Two flat sheet seats face each other 20.8 mm apart in the middle of a small robot's forearm, and this part joins them. Each seat is 1.52 mm thick, with a 9.2 mm opening and four holes at 45° on a 14 mm circle for 2.2 x 9.5 mm tapping screws driven from outside. A servo lead with a 7.9 x 4.5 mm plug must pass through the middle, the bending moment reaches 1.7 N m when a neighbouring servo stalls, and the arm is used indoors; 2,000 a year.

The lead needs a way through and the screws need material to bite into, so this is a tube with four bosses inside. Moulding in glass-filled nylon gives both in one shot, and the screws cut their own threads.

The bore is 16 mm. The 4.6 mm bosses leave a 9.4 mm way between them at the mouths, enough for the plug. Pilot holes are 1.9 mm at the mouth. Each screw enters 8 mm of the 10.4 mm that belongs to its end, so opposite screws never meet.

Two cores meet in the middle, with 1° of draft on the bore and 0.7° on the pilot pins. Outside, the 19.5 mm waist swells to 21.5 mm flanges, so the mould opens sideways.

At the waist the bending stress is about 1700 / 400 = 4 MPa, even without counting the bosses. Each screw pulls with about 86 N.

CAD program (FreeCAD, mm):

```python
"""Short spacer."""

import math
import FreeCAD as App
import Part
from FreeCAD import Vector

FOREARM = 96.4
HORN_CIRCLE = 14
TAPPING_PILOT = 1.8
DRAFT, PIN_DRAFT = 1, 0.7
SPACER_FLANGE = 3.5
SPACER_BORE, SPACER_BOSS_D = 16, 4.6
SPACER_CORNER = 0.8
SEAT_WEB = 37.8
SHORT_SPACER = (FOREARM - 2 * SEAT_WEB, 19.5, 21.5)


def polar(r, degrees, z=0):
    return Vector(r * math.cos(math.radians(degrees)), r * math.sin(math.radians(degrees)), z)


def ring(circle, start=0):
    """Four places on a hole circle."""
    return [polar(circle / 2, start + 90 * k) for k in range(4)]


def spacer_outside(length, waist, flange):
    step = (flange - waist) / 2
    half = [(0, 0), (flange / 2, 0), (flange / 2, SPACER_FLANGE), (waist / 2, SPACER_FLANGE + step)]
    outline = half + [(r, length - z) for r, z in reversed(half)]
    points = [Vector(r, 0, z) for r, z in outline + outline[:1]]
    return Part.Face(Part.makePolygon(points)).revolve(Vector(0, 0, 0), Vector(0, 0, 1), 360)


def hollow(z, inset):
    """Outline of the lead's way at height z, drawn in by the draft."""
    bore = SPACER_BORE / 2 - inset
    boss = SPACER_BOSS_D / 2 + inset
    corner = SPACER_CORNER - inset
    # the corner arcs keep their centres at every height
    a, b, c = HORN_CIRCLE / 2, bore - corner, boss + corner
    swing = math.degrees(math.acos((a * a + b * b - c * c) / (2 * a * b)))

    def corner_points(centre, middle, angle):
        on_bore = polar(bore, angle, z)
        on_boss = middle + (centre - middle) * (boss / c)
        towards = (on_bore + on_boss) * 0.5 - centre
        towards.normalize()
        return on_bore, centre + towards * corner, on_boss

    edges = []
    for k in range(4):
        angle = 45 + 90 * k
        middle = polar(a, angle, z)
        bore_1, mid_1, boss_1 = corner_points(polar(b, angle - swing, z), middle, angle - swing)
        bore_2, mid_2, boss_2 = corner_points(polar(b, angle + swing, z), middle, angle + swing)
        edges += [
            Part.Arc(bore_1, mid_1, boss_1).toShape(),
            Part.Arc(boss_1, polar(a - boss, angle, z), boss_2).toShape(),
            Part.Arc(boss_2, mid_2, bore_2).toShape(),
            Part.Arc(bore_2, polar(bore, angle + 45, z), polar(bore, angle + 90 - swing, z)).toShape(),
        ]
    return Part.Wire(edges)


def spacer_cores(length):
    """The hollow of one half: the lead's way between four bosses, and the screws' pilot holes."""
    mouth = TAPPING_PILOT / 2 + 0.05
    depth = length / 2
    inset = depth * math.tan(math.radians(DRAFT))
    cores = [Part.makeLoft([hollow(0, 0), hollow(depth, inset)], True, True)]
    for place in ring(HORN_CIRCLE, 45):
        cores.append(Part.makeCone(mouth, mouth - depth * math.tan(math.radians(PIN_DRAFT)), depth, place))
    return cores


def spacer(length, waist, flange):
    tube = spacer_outside(length, waist, flange)
    cores = spacer_cores(length)
    tube = tube.cut(cores)
    return tube.cut([core.rotated(Vector(0, 0, length / 2), Vector(1, 0, 0), 180) for core in cores])


result = spacer(*SHORT_SPACER)
Part.show(result)
```
